We need the lower closure of a waterproof steering servo (IP65, -10 to +50 °C, 20,000 a year), which meets a 66 x 30 mm metal case with a 63 x 27 mm opening and squeezes a gasket round that opening, 0.8 mm wide and 2 mm tall, which sits in a rebate of the case, 0.9 mm wide and 1.55 mm deep, and takes up to 250 N. Measured from the centre of the joint face, four M2.5 x 45 screws with 5.7 mm heads and 2.5 x 0.8 mm seal rings pass at (±28.8, ±10.8), must reach 41.5 mm above the joint and pull 200 N each; a 24.4 mm motor at x = 13.15 hangs 3.2 mm below the joint, its rear boss and tags 4.9 mm. A foam pad of 9 x 18 x 3 mm at x = -8.5 must press a board whose underside is 2.4 mm above the joint, and a grommet made for a 7 x 3.2 mm hole, 2.6 mm long, sits in the end wall at -x, 2.6 mm below the joint; up to 11 mm of depth is free.

The cover carries little more than screw and gasket force, so I mould it in ABS, 7 mm deep with a 1.8 mm floor. A lip 2.1 mm high enters the case with 0.2 mm of play and centres it.

For the screws to reach far enough, their heads must seat 3.5 mm below the joint, so each sits in a 6 mm pocket inside a boss that widens to 8.8 mm round it. The head bears on about 14 mm² outside the ring seat: 200 N gives 14 MPa, which ABS bears but creeps under. The 3.8 mm ring seat squeezes the ring against the plain shank, so the screw holes seal without that clamp force. The gasket takes up to 250 N of the four screws' 800 N, so creep may cost them two thirds of their pull before the joint opens. Even then the gasket follows: it is squeezed by 2 - 1.55 = 0.45 mm, and if the 3.5 mm of ABS between head and joint creeps by 2%, the cover gives way by only 0.07 mm.

Three ribs rise from the floor to 0.4 mm above the joint and squeeze the 3 mm pad to 2 mm. The end wall is 2.6 mm thick to suit the grommet, and a slide in the mould cores its hole. Outer walls lean 1 degree.

The part in CadQuery (millimetres):

```python
"""Bottom cover of the metal case, here called the middle case. z = 0 is the cover's outer underside; the joint face is at z = 7, and the lip rises above it."""

import math
import cadquery as cq

CASE_L, CASE_W, CASE_R = 66, 30, 2
BOTTOM_H = 7
WALL = 1.5  # of the middle case
ROOM_L, ROOM_W, ROOM_R = CASE_L - 2 * WALL, CASE_W - 2 * WALL, 2
LEAD_IN = 0.3  # chamfer round the top of the lip
DRAFT, ROOT_R = 0.5, 0.5  # of the mouldings
CASE_SCREW_X, CASE_SCREW_Y = 28.8, 10.8
CASE_SCREWS = [(i * CASE_SCREW_X, j * CASE_SCREW_Y) for i in (-1, 1) for j in (-1, 1)]
CASE_SCREW_HOLE = 2.8
TOP_SCREW_X = -8.5
LEDGE_H = 3.6
FLOOR_T, BOTTOM_EDGE_R, BOTTOM_DRAFT = 1.8, 0.8, 1
LIP_T, LIP_H, LIP_PLAY = 0.9, 2.1, 0.2
HEAD_POCKET_D, HEAD_POCKET_H, FOOT_R, FOOT_H, BOTTOM_BOSS_R = 6, 3.5, 4.4, 5.6, 2.9
RING_SEAT_D = 3.8
RING_SEAT_H = 1
GROMMET_Z = 4.4
GROMMET_L = 7
GROMMET_W = 3.2
GROMMET_NECK = WALL + LIP_PLAY + LIP_T
FLANGE_T = 1
BOARD_T = 1.2
PAD_X = TOP_SCREW_X
PAD_L = 18
PAD_R = 1.5
PAD_T = 3
PAD_SQUEEZE, PAD_RIB_W, PAD_RIB_PITCH = 1, 1.2, 3.4
BOARD_Z = BOTTOM_H + LEDGE_H - BOARD_T
PAD_Z = BOARD_Z + PAD_SQUEEZE - PAD_T


def level(z):
    return cq.Workplane("XY", origin=(0, 0, z))


def lean(height, angle):
    """How far a drafted wall moves in over that height."""
    return height * math.tan(math.radians(angle))


def drafted_pin(d, z0, z1, angle=DRAFT):
    """A boss or core pin on the z axis that is d across at z0 and narrows toward z1."""
    return turned([(0, z0), (d, z0), (d - 2 * lean(abs(z1 - z0), angle), z1), (0, z1)])


def turned(profile):
    """The solid of a half section, given as (diameter, z) corners."""
    return (
        cq.Workplane("XZ")
        .polyline([(d / 2, z) for d, z in profile])
        .close()
        .revolve(360, (0, 0, 0), (0, 1, 0))
    )


def rounded_plan(length, width, radius):
    return cq.Sketch().rect(length, width).vertices().fillet(radius).reset()


def between_bosses(inset, radius, blend, size=12):
    """The inside of the case wall, less a boss round each long screw, joined to both walls of its corner."""
    reach = size / 2 - radius
    return (
        cq.Sketch()
        .rect(ROOM_L - 2 * inset, ROOM_W - 2 * inset)
        .rarray(2 * (CASE_SCREW_X + reach), 2 * (CASE_SCREW_Y + reach), 2, 2)
        .rect(size, size, mode="s")
        .reset()
        .vertices("not(<X or >X or <Y or >Y)")
        .fillet(radius)
        .reset()
        .vertices("<X or >X or <Y or >Y")
        .fillet(blend)
        .reset()
    )


def lead_hole():
    """The grommet's hole through the end wall."""
    return (
        cq.Workplane("YZ", origin=(-CASE_L / 2, 0, GROMMET_Z))
        .slot2D(GROMMET_L, GROMMET_W)
        .extrude(GROMMET_NECK + FLANGE_T, taper=DRAFT)
    )


def bottom_outside():
    return (
        level(BOTTOM_H)
        .placeSketch(rounded_plan(CASE_L, CASE_W, CASE_R))
        .extrude(-BOTTOM_H, taper=BOTTOM_DRAFT)
        .faces("<Z")
        .edges()
        .fillet(BOTTOM_EDGE_R)
    )


top = BOTTOM_H + LIP_H

# lip that enters the middle case
lip = (
    level(BOTTOM_H)
    .placeSketch(rounded_plan(ROOM_L - 2 * LIP_PLAY, ROOM_W - 2 * LIP_PLAY, ROOM_R - LIP_PLAY))
    .extrude(LIP_H, taper=DRAFT)
    .faces(">Z")
    .edges()
    .chamfer(LEAD_IN)
)
cover = bottom_outside().union(lip)

# hollow between the screw bosses, which widen over the screw heads
for radius, upper, lower in ((BOTTOM_BOSS_R, top, FOOT_H), (FOOT_R, FOOT_H, FLOOR_T)):
    inset = LIP_PLAY + LIP_T + lean(top - upper, DRAFT)
    hollow = (
        level(upper)
        .placeSketch(between_bosses(inset, radius, LIP_T))
        .extrude(lower - upper, taper=DRAFT)
    )
    cover = cover.cut(hollow)

# ribs under the foam pad
pad_ribs = (
    cq.Workplane("XY", origin=(PAD_X, 0, FLOOR_T))
    .rarray(PAD_RIB_PITCH, 1, 3, 1)
    .slot2D(PAD_L - PAD_R, PAD_RIB_W, 90)
    .extrude(PAD_Z - FLOOR_T, taper=BOTTOM_DRAFT)
)
cover = cover.union(pad_ribs)
cover = cover.edges(
    cq.selectors.BoxSelector(
        (-CASE_L, -CASE_W, FLOOR_T - 0.1), (CASE_L, CASE_W, FLOOR_T + 0.1), boundingbox=True
    )
).fillet(ROOT_R)

# counterbores for the long screws, each with a seat for its seal ring
head_pocket = drafted_pin(HEAD_POCKET_D, 0, HEAD_POCKET_H, BOTTOM_DRAFT)
ring_seat = drafted_pin(RING_SEAT_D, HEAD_POCKET_H, HEAD_POCKET_H + RING_SEAT_H)
screw_hole = drafted_pin(CASE_SCREW_HOLE, top, HEAD_POCKET_H)
for x, y in CASE_SCREWS:
    for pin in (head_pocket, ring_seat, screw_hole):
        cover = cover.cut(pin.translate((x, y, 0)))

cover = cover.cut(lead_hole())

result = cover
```
